We need the clear front of an outdoor LED work light. It lets the beam out, keeps water jets out and holds the reflector in place.

Datum: centre of the seat plane, Z forward. The lens lands on six 7 mm stops in a cast frame measuring 115 by 80 mm, at (±48, ±30.5) and (0, ±31). M4 button-head screws, heads 7.6 mm across and 2.2 high, hold it there. A soft sponge gasket round an 87 by 49.5 mm opening presses on its back. The reflector, 86 by 48.5 mm, is pushed forward by soft pads and must rest against the lens at Z 5, guided up and down. Only the rims of its six cups touch there; the edge of its plate stays 1 mm further back.

Expect sun, knocks and dropped tools. 20,000 a year.

Knocks rule out glass and acrylic, so this is UV-stabilised polycarbonate, injection moulded in a polished tool. The flange is 96 by 60 mm and 4 mm thick, which leaves at least 4.25 mm of land for the gasket between the screws. Six ears reach out to the screws, with 10 mm blends into the flange.

Each ear is counterbored to a 1.8 mm floor, so the screw head ends flush with the flange. The window steps forward to Z 7.5 and is 2.5 mm thick over a pocket 5 mm deep; the pocket's roof is the reflector's stop. Four small pips on the long walls guide the reflector. Everything drafts along one pull, with no undercut, except the six screw holes, which are straight but only 1.8 mm deep. A small flat on the middle ears takes the gate, well away from the window.

The part in FreeCAD (millimetres):

```python
"""Lens. The origin here lies 22 mm behind the brief's datum, so the seat plane is at Z 22."""

import math

import FreeCAD as App
import Part
from FreeCAD import Vector

MOULD_DRAFT = 1.5
TRAY_W = 86.5
TRAY_H = 49
TRAY_R = 3
LENS_W = 96
LENS_H = 60
EAR_R = 6.2
EAR_BLEND = 10
LENS_SEAT, FLANGE_T, EAR_FLOOR, COUNTERBORE_D = 22, 4, 1.8, 8.2
WINDOW_W, WINDOW_H, WINDOW_R, WINDOW_T, LENS_FRONT = 93, 55, 6, 2.5, 29.5
LENS_SCREWS = [(x, side * y) for x, y in ((-48, 30.5), (0, 31), (48, 30.5)) for side in (1, -1)]
PIP_X, PIP_W, PIP_H = 28, 1.5, 0.5
GATE_FLAT = 37  # a small flat on the middle ears takes the gate
REFLECTOR_FRONT = LENS_FRONT - WINDOW_T
CLEARANCE = {3: 3.4, 4: 4.5, 6: 6.6}


def arc(center, r, start, end):
    """The middle and end points of an arc between two angles."""
    return [
        (center[0] + r * math.cos(a), center[1] + r * math.sin(a))
        for a in ((start + end) / 2, end)
    ]


def closed_wire(runs, z):
    """A closed wire at height z: runs of arcs, joined by straight lines where they do not meet."""
    edges = []
    last = Vector(*runs[-1][-1], z)
    for run in runs:
        points = [Vector(x, y, z) for x, y in run]
        if not last.isEqual(points[0], 1e-6):
            edges.append(Part.LineSegment(last, points[0]).toShape())
        last = points[0]
        for mid, end in zip(points[1::2], points[2::2]):
            edges.append(Part.Arc(last, mid, end).toShape())
            last = end
    return Part.Wire(edges)


def rounded_rectangle(w, h, r, z):
    """A centred rectangle with rounded corners at height z."""
    x, y = w / 2 - r, h / 2 - r
    runs = []
    for i, center in enumerate(((x, y), (-x, y), (-x, -y), (x, -y))):
        start = i * math.pi / 2
        first = (center[0] + r * math.cos(start), center[1] + r * math.sin(start))
        runs.append([first] + arc(center, r, start, start + math.pi / 2))
    return closed_wire(runs, z)


def slab(w, h, r, start, end, draft, blend=0):
    """A rounded rectangle drawn from one height to another, narrowing by the draft; blend rounds its far edge."""
    inset = abs(end - start) * math.tan(math.radians(draft))
    near = rounded_rectangle(w, h, r, start)
    far = rounded_rectangle(w - 2 * inset, h - 2 * inset, r - inset, end)
    part = Part.makeLoft([near, far], True, True)
    if blend:
        way = 1 if end > start else -1
        far_face = max(part.Faces, key=lambda face: way * face.CenterOfMass.z)
        part = part.makeFillet(blend, far_face.Edges)
    return part


def lens_outline(z, inset=0):
    """The flange outline at height z, moved in by the inset: a rectangle with six blended ears."""
    corner, middle = LENS_SCREWS[4], LENS_SCREWS[2]
    reach = EAR_R + EAR_BLEND
    ear_r, blend_r = EAR_R - inset, EAR_BLEND + inset

    # centres of the blends beside the ears, in the first quadrant
    side_x = LENS_W / 2 + EAR_BLEND
    top_y = LENS_H / 2 + EAR_BLEND
    side = (side_x, corner[1] - math.sqrt(reach**2 - (side_x - corner[0]) ** 2))
    top = (corner[0] - math.sqrt(reach**2 - (top_y - corner[1]) ** 2), top_y)
    inner = (middle[0] + math.sqrt(reach**2 - (top_y - middle[1]) ** 2), top_y)

    # directions from the ears to their blends
    to_side, to_top, to_inner = (
        math.atan2(blend[1] - ear[1], blend[0] - ear[0])
        for ear, blend in ((corner, side), (corner, top), (middle, inner))
    )

    corner_ear = (
        [(LENS_W / 2 - inset, side[1])]
        + arc(side, blend_r, math.pi, math.pi + to_side)
        + arc(corner, ear_r, to_side, to_top)
        + arc(top, blend_r, math.pi + to_top, 1.5 * math.pi)
    )
    middle_ear = (
        [(inner[0], LENS_H / 2 - inset)]
        + arc(inner, blend_r, 1.5 * math.pi, math.pi + to_inner)
        + arc(middle, ear_r, to_inner, math.pi / 2)
    )

    outline = []
    for sx, sy in ((1, 1), (-1, 1), (-1, -1), (1, -1)):
        runs = [corner_ear, middle_ear]
        if sx * sy < 0:
            runs = [middle_ear[::-1], corner_ear[::-1]]
        for run in runs:
            outline.append([(sx * x, sy * y) for x, y in run])
    return closed_wire(outline, z)


flange_top = LENS_SEAT + FLANGE_T
flange_inset = FLANGE_T * math.tan(math.radians(MOULD_DRAFT))
flange = Part.makeLoft([lens_outline(LENS_SEAT), lens_outline(flange_top, flange_inset)], True, True)

# the middle two ears are cut flat, with the same draft
between_flats = Part.Face(Part.makePolygon([
    Vector(-LENS_W, -GATE_FLAT, LENS_SEAT),
    Vector(-LENS_W, GATE_FLAT, LENS_SEAT),
    Vector(-LENS_W, GATE_FLAT - flange_inset, flange_top),
    Vector(-LENS_W, -GATE_FLAT + flange_inset, flange_top),
    Vector(-LENS_W, -GATE_FLAT, LENS_SEAT),
])).extrude(Vector(2 * LENS_W, 0, 0))
flange = flange.common(between_flats).Solids[0]
front_face = max(flange.Faces, key=lambda face: face.CenterOfMass.z)
lens = flange.makeFillet(0.8, front_face.Edges)

lens = lens.fuse(slab(WINDOW_W, WINDOW_H, WINDOW_R, flange_top, LENS_FRONT, 20, 2.5))
lens = lens.cut(slab(TRAY_W + 1, TRAY_H + 1, TRAY_R, LENS_SEAT, REFLECTOR_FRONT, 2 * MOULD_DRAFT, 1))

pip = slab(PIP_W, PIP_W + 2 * PIP_H, PIP_H, REFLECTOR_FRONT, LENS_SEAT + 0.5, MOULD_DRAFT)
for x in (-PIP_X, PIP_X):  # four pips guide the reflector
    for y in (-(TRAY_H + 1 + PIP_W) / 2, (TRAY_H + 1 + PIP_W) / 2):
        lens = lens.fuse(pip.translated(Vector(x, y, 0)))

counterbore_h = LENS_FRONT - LENS_SEAT - EAR_FLOOR
counterbore_r = COUNTERBORE_D / 2
for x, y in LENS_SCREWS:
    counterbore = Part.makeCone(
        counterbore_r,
        counterbore_r + counterbore_h * math.tan(math.radians(MOULD_DRAFT)),
        counterbore_h,
        Vector(x, y, LENS_SEAT + EAR_FLOOR),
    )
    hole = Part.makeCylinder(CLEARANCE[4] / 2, LENS_FRONT, Vector(x, y, 0))
    lens = lens.cut(counterbore).cut(hole)

result = lens.removeSplitter()
Part.show(result)
```
